- 2,000 a year, one per quadcopter frame.
- It closes the clamp over four arm roots and carries the electronics and the tail.
- Datum: frame centre, x to the side, y forward.
- Lower face: four arms at 38.5° to x. M3 screws come up through them at (±25.5, ±20.3) into 5 mm round posts on the upper face.
- Flight board: M2 screws come up from below on a 20 or 25.5 mm square about the centre, with nuts 4 mm across flats on the upper face.
- Video transmitter: M2, 20 or 25.5 mm square, centred on (0, -40.3).
- Tail post, 5 mm round, at (0, -65.5), held by an M3 screw from below.
- The camera needs the space ahead of the arms, so nothing may reach in there.
- In assembly the plate drops over eight standing screws.
- Weight is critical.

The plate has to drop over eight screws at once, so those holes get 0.3 mm lead-ins on the face that meets the screws. The M3 holes are only 3.1 mm, because they line the arms up.

I route it from 2 mm phenolic laminate. It is light, and it insulates the boards that sit over it.

Between the front arms it stops at y 18.8, which leaves the nose to the camera. Behind them it narrows to a tail 26.6 mm wide. The outer transmitter holes at x ±12.75 would break through that edge, so lugs widen the tail to 32.2 mm at the rear pair, and the front pair lies where the tail flares into the body.

A 3.8 mm spine runs down the tail between the windows to the rear post. That post's screw is countersunk from below, so the belly stays smooth there.

The model, in build123d:

```python
"""Middle plate, drawn upside down: its lower face, which lies on the arms, is at z = PLATE_T, and up in flight is -z."""

import math
from build123d import *

MOTOR_SPAN, MOTOR_BASE = 168, 133.7
ARM_ANGLE = math.degrees(math.atan2(MOTOR_BASE, MOTOR_SPAN))
PLATE_T = 2
EDGE_BREAK, LEAD_IN = 0.3, 0.3
ARM_SCREW_REACH = 32.6
TAIL_Y = -65.5
BOARD_PATTERNS = (20, 25.5)  # flight board and video transmitter: the 20 x 20 and 25.5 x 25.5 M2 standards
TRANSMITTER_Y = -40.3
M2_HOLE = 2.2  # ISO 273, fine
M3_HOLE = 3.1  # close, as it lines the arms up
M2_SINK, M3_SINK = 4.2, 6.2  # 90 degrees, for DIN 7991 heads
WINDOW_R = 0.8  # the least inside radius, a little over the router bit's
BODY_HALF = 20.1
LOBE_REACH = 37.3
DECK_EDGE = 18.8  # the front edge, between the front arms
SHOULDER_Y = 24.8
TAIL_HALF = 13.3
LUG_HALF = 16.1
SPINE_HALF = 1.9
CENTRE_WINDOW, CENTRE_WINDOW_R = 12, 2.8
TIE_SLOT_Y, TIE_SLOT_L, TIE_SLOT_W = 9.9, 12, 2.3
SIDE_WINDOW_X, LONG_SLOT_Y = 10.4, 13.5  # their inner edges


def turned(x, y, angle):
    """The point (x, y) turned about the origin."""
    c, s = math.cos(math.radians(angle)), math.sin(math.radians(angle))
    return x * c - y * s, x * s + y * c


def on_arm(along, across, radius):
    """A corner given along and across the front arm on the +x side."""
    return *turned(along, across, ARM_ANGLE), radius


def flip_x(corners):
    return [(-x, y, r) for x, y, r in reversed(corners) if x]


def flip_y(corners):
    return [(x, -y, r) for x, y, r in reversed(corners) if y]


def square(pitch, y=0):
    """The four holes of a square pattern."""
    return [(sx * pitch / 2, y + sy * pitch / 2) for sx, sy in QUADRANTS]


def rounded(corners):
    """A flat face inside corners (x, y, radius)."""
    with BuildSketch() as sketch:
        Polygon(*[(x, y) for x, y, _ in corners], align=None)
        for x, y, radius in corners:
            if radius:
                fillet(sketch.vertices().sort_by_distance((x, y, 0))[0], radius)
    face = sketch.face()
    return face if face.normal_at().Z > 0 else -face


def symmetric(half):
    """The face of a half outline and its mirror image."""
    return rounded(half + flip_x(half))


def pairs(*windows):
    """Each window on both sides of the centre line."""
    return [rounded(side) for window in windows for side in (window, flip_x(window))]


QUADRANTS = ((1, 1), (-1, 1), (-1, -1), (1, -1))
ARM_SCREW_X, ARM_SCREW_Y = turned(ARM_SCREW_REACH, 0, ARM_ANGLE)
ARM_SCREWS = [(sx * ARM_SCREW_X, sy * ARM_SCREW_Y) for sx, sy in QUADRANTS]
TAIL_SCREW = (0, TAIL_Y)
BOARD_HOLES = [hole for pitch in BOARD_PATTERNS for hole in square(pitch)]
TRANSMITTER_HOLES = [hole for pitch in BOARD_PATTERNS for hole in square(pitch, TRANSMITTER_Y)]
LOBE = [(BODY_HALF, 11.7, 4), on_arm(29.3, -3.3, 3), on_arm(32.3, -4.9, 4), on_arm(LOBE_REACH, -2.4, 1.2)]
SHOULDER = (27.9, SHOULDER_Y, 1.2)
SHORT_END = [on_arm(LOBE_REACH, 2.4, 1.2), on_arm(33.2, 4.3, 4), (16.7, DECK_EDGE, 4)]


def centre_windows():
    """The openings round the frame's centre."""
    side = [(SIDE_WINDOW_X, 5.5, 1.2), (17.1, 8.2, 2)]
    slot = [(7.9, LONG_SLOT_Y, 1.5), (10.9, 16.4, WINDOW_R)]
    with BuildSketch() as middle:
        RectangleRounded(CENTRE_WINDOW, CENTRE_WINDOW, CENTRE_WINDOW_R)
        with Locations((0, TIE_SLOT_Y), (0, -TIE_SLOT_Y)):
            SlotOverall(TIE_SLOT_L, TIE_SLOT_W)
    return [*middle.faces(), *pairs(side + flip_y(side)), symmetric(slot), symmetric(flip_y(slot))]


def middle_outline():
    tail = [(4.5, TAIL_Y - 4.5, 4.4), (4.8, -57.5, 7), (LUG_HALF, -57.5, 2.7), (LUG_HALF, -51.3, 2.5), (TAIL_HALF, -48.8, 2)]
    return symmetric([*tail, (TAIL_HALF, -32.5, 20), (17.2, -SHOULDER_Y, 5), *flip_y([*LOBE, SHOULDER]), *LOBE, *SHORT_END])


def middle_windows():
    front = [(SPINE_HALF, -18.5, 1), (SPINE_HALF, -30.7, 1.1), (12.8, -20.2, WINDOW_R), (12.8, -18.5, WINDOW_R)]
    half = [(SPINE_HALF, 6.7, 1), (5, 9.7, 1), (9.8, 5, 1)]
    middle = [(x, TRANSMITTER_Y + y, r) for x, y, r in half + flip_y(half)]
    rear = [(SPINE_HALF, -49.5, 1), (SPINE_HALF, -59.6, 1), (7.6, -54.7, 1)]
    return [*centre_windows(), *pairs(front, middle, rear)]


def routed_plate(outline, windows, sunk_m3, sunk_m2=(), led=(), plain_m2=()):
    """A body plate with its chamfered, countersunk face on top. led: (diameter, places) of holes with a lead-in."""
    seats = [(M3_HOLE, M3_SINK, sunk_m3), (M2_HOLE, M2_SINK, sunk_m2), *[(hole, hole + 2 * LEAD_IN, places) for hole, places in led]]
    with BuildPart() as plate:
        extrude(outline, PLATE_T)
        chamfer(plate.faces().sort_by(Axis.Z)[-1].edges(), EDGE_BREAK)
        extrude(windows, PLATE_T, mode=Mode.SUBTRACT)
        for hole, sink, places in seats:
            for x, y in places:
                with Locations((x, y, PLATE_T)):
                    CounterSinkHole(hole / 2, sink / 2, counter_sink_angle=90)
        if plain_m2:
            with Locations(plain_m2):
                Hole(M2_HOLE / 2)
    return plate.part


MIDDLE_HOLES = dict(sunk_m3=[TAIL_SCREW], led=[(M2_HOLE, BOARD_HOLES), (M3_HOLE, ARM_SCREWS)], plain_m2=TRANSMITTER_HOLES)

result = routed_plate(middle_outline(), middle_windows(), **MIDDLE_HOLES)
```
